One spring contact serves line, neutral and earth in a C13 socket, so we need 720,000 a year.

Datum: the point on the bus directly under the pin. The bus is 4 mm wide, with a 1.3 mm hole 6.2 mm along it for a 1.2 mm rivet; the joint is also soldered. The contact stands in a plastic pocket that is 5.9 mm across the bus and 7 mm along it at its open end. The pocket narrows to 5.6 x 6.7 mm and is 18.5 mm high. The plastic round the open end lies down on whatever the contact has there, and must hold it when a plug is pulled.

A pin of 2 x 4 mm comes in from the top, its 2 mm side across the bus, and may arrive slightly off centre. A plug has three pins and must come out at 10 to 50 N, for friction between 0.22 and 0.63. Current is 10 A, but the only breaker ahead of the sockets lets 20 A through, so the contact must carry that too.

The grip has to stay in a narrow band, so the leaves are long and soft. The contact is a U of 0.65 mm phosphor bronze, 5.5 mm wide, stamped in a progressive die, closed on a multi-slide and tinned.

Two 11.5 mm leaves lean in by 8° and leave a throat of 0.84 mm. A 2 mm pin moves each by 0.58 mm. Over 14.3 mm of leaf and root, 3EIδ/L³ = 3 x 110,000 x 0.126 x 0.58 / 14.3³ gives about 8 N. Six leaves then hold a plug with 11 to 31 N. The root sees about 300 MPa, so the strip must be of a hard temper.

At 20 A the current runs through 14.3 mm of two leaves, 7.2 mm² together, and about 3.3 mm of foot and tongue, 0.98 mm². At 0.12 µΩm that is 0.64 mΩ and 0.26 W, which the copper bus carries off. The joints between pin and leaves are not in this sum: they can make about as much heat again, and more as the tin wears. So 20 A is not yet proven. A socket with its plug in must be run at 20 A until its temperature settles, to show that the plastic doesn't soften and the leaves keep their grip.

Tips flared by 20° lead in a pin that is off centre. The foot extends both ways along the bus: a tongue to the rivet, and a nose that reaches 1 mm past the pocket's edge. Both lie under the plastic, which holds the contact down when the pin is withdrawn.

The model, in OpenSCAD:

```openscad
// Contact. Two leaves on a foot, which lies on the bus at z = 0. Its tongue is riveted there; tongue and nose lie
// under the outlet's back, which takes a plug's pull.

$fn = 96;

STRIP = 0.65;
STRIP_R = 1.3;
CONTACT_W = 5.5;
CONTACT_FOOT = 1.5;
// a 2 mm pin spreads the 0.8 throat, and is gripped with 8 N a leaf
LEAF = 11.5;
LEAF_LEAN = 8;
TIP = 2.2;
TIP_FLARE = 20;
// from the contact's middle
NOSE = 4.5;
RIVET_Y = 6.2;
RIVET_HOLE = 1.3;
BUS_W = 4;

// The point at this radius and angle (degrees) about a centre.
function polar(centre, radius, angle) = centre + radius * [cos(angle), sin(angle)];

// The points of an arc about a centre, both ends included.
function arc(centre, radius, from, to) =
    let (steps = ceil(abs(to - from) * $fn / 360))
    [for (i = [0:steps]) polar(centre, radius, from + (to - from) * i / steps)];

outer_r = STRIP_R + STRIP;
root = [CONTACT_FOOT / 2, outer_r];  // centres of the two bends
throat = polar(polar(root, STRIP_R + outer_r, LEAF_LEAN), LEAF, 90 + LEAF_LEAN);

module leaf_profile() {
    polygon(concat(
        [[0, 0]],
        arc(root, outer_r, -90, LEAF_LEAN),
        arc(throat, STRIP_R, 180 + LEAF_LEAN, 180 - TIP_FLARE),
        [
            for (r = [STRIP_R, outer_r])
                polar(polar(throat, r, 180 - TIP_FLARE), TIP, 90 - TIP_FLARE)
        ],
        arc(throat, outer_r, 180 - TIP_FLARE, 180 + LEAF_LEAN),
        arc(root, STRIP_R, LEAF_LEAN, -90),
        [[0, STRIP]]
    ));
}

module leaves() {
    rotate([90, 0, 0])
        linear_extrude(CONTACT_W, center = true) {
            leaf_profile();
            mirror([1, 0]) leaf_profile();
        }
}

module tongue() {
    translate([0, -RIVET_Y, 0])
        linear_extrude(STRIP)
            difference() {
                union() {
                    translate([-CONTACT_FOOT / 2, 0])
                        square([CONTACT_FOOT, NOSE + RIVET_Y]);
                    square(BUS_W, center = true);
                }
                circle(d = RIVET_HOLE);
            }
}

union() {
    leaves();
    tongue();
}
```
